Needed: the floor of a drone's electronics bay, 1,000 a year. Datum: the crossing of the arm axes, z up, nose toward -x.
- Above it lies a plate, underside at z -20.9, with 3.4 mm holes at (±138, ±40).
- A canopy with a 2.2 mm wall meets it at z -28. Plan: x -163 to 187 within y ±59 (rear corners cut 20 x 15), R200 sides at y ±151, flats 150 mm out across the diagonals. The seam takes 2 mm foam tape, squeezed by about 30%.
- The canopy's four M3 pillars, 5.5 mm hexagons, end at (±26, ±125, -28) and are screwed from below.
- Four leg sockets pass through near (±63, ±109), 26 mm round with ears 23 mm inboard, sloping 20.5 degrees. Rubber boots close the gaps.
- Cable grommets for 25 mm holes at (0, ±68).
- A key must reach screws at (-144, ±18).
- Batteries below: stay above z -50.
- Hose water and sun. Trapped water must drain, and a barometer inside needs outside air.

This is a shallow tray, so one straight-pull moulding in ASA does it, matching the canopy for sun and colour. The wall is 2.2 mm and the floor lies at z -36.

A lip 4 mm high stands 3.6 mm inside the edge. The canopy's wall then leaves 1.4 mm for the tape.

Four bosses rise to the plate. Their pilot holes are blind, and tapping screws enter from above, so these fixings don't pierce the floor.

The pillar posts are hollow from below, which sinks the screw heads. On top of each, a small funnel guides the pillar in, because nobody can see it once the canopy comes down.

The leg openings are 29 x 50 mm with round corners, long enough for the sloping socket and its ears and easy for a boot to seal. Two 8 mm holes let the camera's screws out and take blind grommets. Two 6 mm holes, one at the tail and one at (-144, 0), drain the tray and let the barometer breathe. A single 2 mm hole would fail at both once water covers it. Surface tension holds 4 x 0.072 N/m / 0.002 m = 144 Pa, or about 15 mm of water, and from the lip's top to the underside the tray is only 12 mm deep. A 6 mm hole holds back only 5 mm, of which 2.2 mm is the floor's own thickness, so up to 3 mm can stay over both holes while the drone stands dead level. On a slope the lower one drains while the upper one gives air, and 1 degree is enough: over the 308 mm between them it sets one hole 5 mm above the other.

The part in CadQuery (millimetres):

```python
"""Belly."""

import math
import cadquery as cq

ARM_Z = 437
DRAFT = 1
PIN_DRAFT = 0.6
M3_CLEAR = 3.4
SHEET = 1.9
SHELL_WALL, SHELL_ROUND, INSIDE_ROUND = 2.2, 5, 1.5
SEAM_Z, BELLY_Z, BELLY_BEVEL = -28, -36, 7
ARM_FACE, SIDE_Y, SIDE_R = 150, 151, 200
DRUM_REAR = 164
SPINE = ((-163, SEAM_Z), (-161.5, 61), (-127, 83), (2, 105), (174, 80), (185, 70), (187, SEAM_Z))
SPINE_HALF, SPINE_TOP_HALF, SPINE_BEVEL = 59, 44, (14, 19)
LIP_GAP = 1.4
LIP_WALL = 1.4
LIP_H = 4
POST_X, POST_Y, POST_TOP, POST_D, POST_DRAFT = 26, 125, -28, 14, 1.5
FUNNEL_D = 6.6
FUNNEL_H = 3
BOSS_D, PILOT_D = 7, 2.3
BELLY_BOSS = (138, 40)
GROMMET_Y = 68
GROMMET_HOLE = 25
DRAIN_D = 6
LEG_OPENING = (29, 50)
OPENING_R = 13
OPENING_OUT = 1
CAMERA_SCREW = (-144, 18)
KEY_HOLE = 8
ROOT_H = 38
TRACK_HALF, LEG_X, SPLAY = 250, 63, 20.5
FOAM_D = 50
UP, DOWN = (0, 0, 1), (0, 0, -1)
SIDES = (1, -1)


def tan(angle):
    return math.tan(math.radians(angle))


def corners(x, y):
    return [(x, y), (-x, y), (-x, -y), (x, -y)]


PLATE_Z = ROOT_H / 2 + SHEET
LEG_RISE = ARM_Z - PLATE_Z - FOAM_D / 2
SOCKET_Y = TRACK_HALF - LEG_RISE * tan(SPLAY)


def peg(d, at, way, length, draft=0):
    """A round boss that narrows by its draft."""
    at, way = cq.Vector(*at), cq.Vector(*way)
    if draft:
        return cq.Solid.makeCone(d / 2, d / 2 - length * tan(draft), length, at, way)
    return cq.Solid.makeCylinder(d / 2, length, at, way)


def pad(width, depth, at, height, radius, draft=DRAFT):
    """A drafted block that rises, or hangs, from its widest face."""
    sections = []
    for rise in (0, height):
        less = abs(rise) * tan(draft)
        section = cq.Sketch().rect(width - 2 * less, depth - 2 * less).vertices().fillet(radius)
        sections.append(section.moved(cq.Location(cq.Vector(0, 0, rise))))
    return cq.Workplane("XY").placeSketch(*sections).loft(ruled=True).translate(at)


def body_plan(inset, z, corner=None):
    nose, tail = SPINE[0][0] + inset, SPINE[-1][0] - inset
    bevel = (SPINE_HALF - SPINE_TOP_HALF) * SPINE_BEVEL[1] / SPINE_BEVEL[0]
    half = [(nose, SPINE_HALF - inset), (tail - bevel + 2 * inset / 3, SPINE_HALF - inset), (tail, SPINE_TOP_HALF - inset / 2)]
    spine = [(x, -y) for x, y in half] + half[::-1]
    plan = cq.Sketch().rect(2 * (ARM_FACE - inset), 2 * (ARM_FACE - inset), angle=45)
    for side in SIDES:
        plan = plan.push([(0, side * (SIDE_R - SIDE_Y))]).circle(SIDE_R - inset, mode="i").reset()
    plan = (
        plan.rect(4 * SIDE_R, 2 * (SPINE_HALF - inset - 1), mode="s")
        .polygon(spine + spine[:1])
        .clean()
        .reset()
        .vertices()
        .fillet(corner or SHELL_ROUND - inset / 3)
        .reset()
    )
    return plan.moved(cq.Location(cq.Vector(0, 0, z)))


def lip_plan():
    inset = SHELL_WALL + LIP_GAP
    return body_plan(inset, SEAM_Z, SHELL_ROUND - inset)


def belly_room(wall):
    return (
        cq.Workplane("XY")
        .placeSketch(
            body_plan(BELLY_BEVEL + wall / 2, BELLY_Z + wall),
            body_plan(wall / SHELL_WALL * (SHELL_WALL + LIP_GAP + LIP_WALL), SEAM_Z),
        )
        .loft(ruled=True)
        .faces("<Z")
        .edges()
        .fillet(INSIDE_ROUND)
    )


belly = (
    cq.Workplane("XY")
    .placeSketch(body_plan(BELLY_BEVEL, BELLY_Z), body_plan(0, SEAM_Z))
    .loft(ruled=True)
    .union(cq.Workplane("XY").placeSketch(lip_plan()).extrude(LIP_H))
    .cut(cq.Workplane("XY").placeSketch(body_plan(SHELL_WALL + LIP_GAP + LIP_WALL, SEAM_Z)).extrude(LIP_H))
    .cut(belly_room(SHELL_WALL))
)

for x, y in corners(POST_X, POST_Y):
    belly = (
        belly.union(peg(POST_D, (x, y, BELLY_Z), UP, POST_TOP - BELLY_Z, POST_DRAFT))
        .cut(peg(POST_D - 4, (x, y, BELLY_Z), UP, POST_TOP - BELLY_Z - SHELL_WALL, POST_DRAFT))
        .cut(peg(M3_CLEAR, (x, y, POST_TOP), DOWN, SHELL_WALL))
        .union(peg(POST_D - 3, (x, y, POST_TOP), UP, FUNNEL_H, POST_DRAFT))  # a funnel pilots the canopy's pillar
        .cut(peg(FUNNEL_D, (x, y, POST_TOP), UP, FUNNEL_H, -20))
    )

for x, y in corners(*BELLY_BOSS):
    belly = belly.union(peg(BOSS_D, (x, y, -PLATE_Z), DOWN, -PLATE_Z - BELLY_Z - 1, -DRAFT)).cut(
        peg(PILOT_D + 0.1, (x, y, -PLATE_Z), DOWN, -PLATE_Z - BELLY_Z - SHELL_WALL, PIN_DRAFT)
    )

for side in SIDES:
    belly = belly.cut(peg(GROMMET_HOLE, (0, side * GROMMET_Y, BELLY_Z), UP, SHELL_WALL))
    belly = belly.cut(peg(KEY_HOLE, (CAMERA_SCREW[0], side * CAMERA_SCREW[1], BELLY_Z), UP, SHELL_WALL))  # lets the camera's screws out

for x in (DRUM_REAR, CAMERA_SCREW[0]):  # on a slope the lower hole drains, and the upper one lets the barometer breathe
    belly = belly.cut(peg(DRAIN_D, (x, 0, BELLY_Z), UP, SHELL_WALL))

for x, y in corners(LEG_X, SOCKET_Y + OPENING_OUT):  # the leg sockets pass here
    belly = belly.cut(pad(*LEG_OPENING, (x, y, BELLY_Z - 1), 5, OPENING_R))

result = belly
```
